Two leg frames of a folding table cross like scissors. This is the right leg of the narrower one, which turns inside the other.

All sizes are from the crossing axis, on the face towards the table's middle.
- The other leg's friction washer, 36 across, bears on the far face, 28 mm out.
- An M8 × 40 bolt from the near side clamps the legs with 1,450 N. Its head is 17 across and 2 thick. The thread that it enters starts 31.5 mm out and needs 14 mm of bolt. Three disc springs (18 across, 3.3 high together) and a 24 × 2 mm washer go under the head. None of this may show.
- At the head, 410 mm up the leg, a round bar with 19.8 mm ends passes through and is fixed.
- Stretcher tenons 318 up and 260 down: 34 along the leg, 14 thick, 22 long, with a 6 mm cross hole 8 mm from the shoulder.
- The leg leans 34°; the floor is 344 mm below the crossing.
- 217 N at the foot.
- Left outdoors without a coating; 3,000 a year.

The bolt has to vanish inside a leg that is bent most at just that place. I counterbore a well, 25 mm across and 13 deep, in the near face. The washer, springs and bolt head fill 7.3 mm of it, and a 5 mm plug closes it. The bolt then has 16 mm of thread engaged, and 15 mm of wood is left to clamp. The washer presses on it with 1,450 / 397 = 3.7 MPa.

With the well cut out, a 40 × 28 mm teak leg sees 217 N × 232 mm = 50 N·m, about 8 MPa.

The head is round, of 20 mm radius, about the bar's 20 mm hole, which leaves 10 mm of wood around it. The crossing hole is 8.2 mm. Both are drilled in one clamping, since their distance sets the height of the top.

Blind mortises 22.5 mm deep take the stretchers, with a 6 mm peg hole through each. The foot is cut to the floor at 34° and its corners are rounded by 3 mm.

The part in CadQuery (millimetres):

```python
"""Right inner leg."""

from math import cos, radians, tan
import cadquery as cq

RIGHT = 1
INNER = 1  # times side, it sets which way the foot's cut slants
LEG_TENON = (34, 14, 22)
FIT = 0.2
GLUE_ROOM = 0.5
LEG_W, LEG_T, EDGE_R, FOOT_R = 40, 28, 2, 3  # the stretchers are of the same stock
LEAN, CROSS_Z, ARM = 34, 344, 410
STRETCHERS = (-260, 318)
PEG_HOLE = 6
PEG_INSET = 8
PIVOT_HOLE = 8.2
WELL_D = 25
WELL_DEPTH = 13
BAR_HOLE = 20


def mortises(face, places, width, thickness, length):
    """What the router takes out of this face, at these places along its x."""
    return (
        cq.Workplane(face)
        .pushPoints([(x, 0) for x in places])
        .slot2D(width + FIT, thickness + FIT)
        .extrude(-length - GLUE_ROOM)
    )


def foot(frame, side):
    """The two corners where a leg's edges meet the floor."""
    middle, slope = -CROSS_Z / cos(radians(LEAN)), frame * side * tan(radians(LEAN))
    return [(middle + y * slope, y) for y in (LEG_W / 2, -LEG_W / 2)]


def leg(frame, side):
    """Origin at the crossing, on the mortised face; x runs to the head."""
    upper, lower = foot(frame, side)
    pegs = (
        cq.Workplane("XZ")
        .pushPoints([(x, -PEG_INSET) for x in STRETCHERS])
        .circle(PEG_HOLE / 2)
        .extrude(LEG_W, both=True)
    )
    return (
        cq.Workplane("XY")
        .moveTo(ARM, LEG_W / 2)
        .lineTo(*upper)
        .lineTo(*lower)
        .lineTo(ARM, -LEG_W / 2)
        .threePointArc((ARM + LEG_W / 2, 0), (ARM, LEG_W / 2))
        .close()
        .extrude(-LEG_T)
        .edges("|Z")
        .filter(lambda e: e.Center().x < 0)
        .fillet(FOOT_R)
        .faces("|Z")
        .edges()
        .fillet(EDGE_R)
        .cut(mortises("XY", STRETCHERS, *LEG_TENON))
        .cut(pegs)
    )


side = RIGHT

result = (
    leg(INNER, side)
    .pushPoints([(0, 0)])
    .cboreHole(PIVOT_HOLE, WELL_D, WELL_DEPTH)
    .pushPoints([(ARM, 0)])
    .hole(BAR_HOLE)
)
```
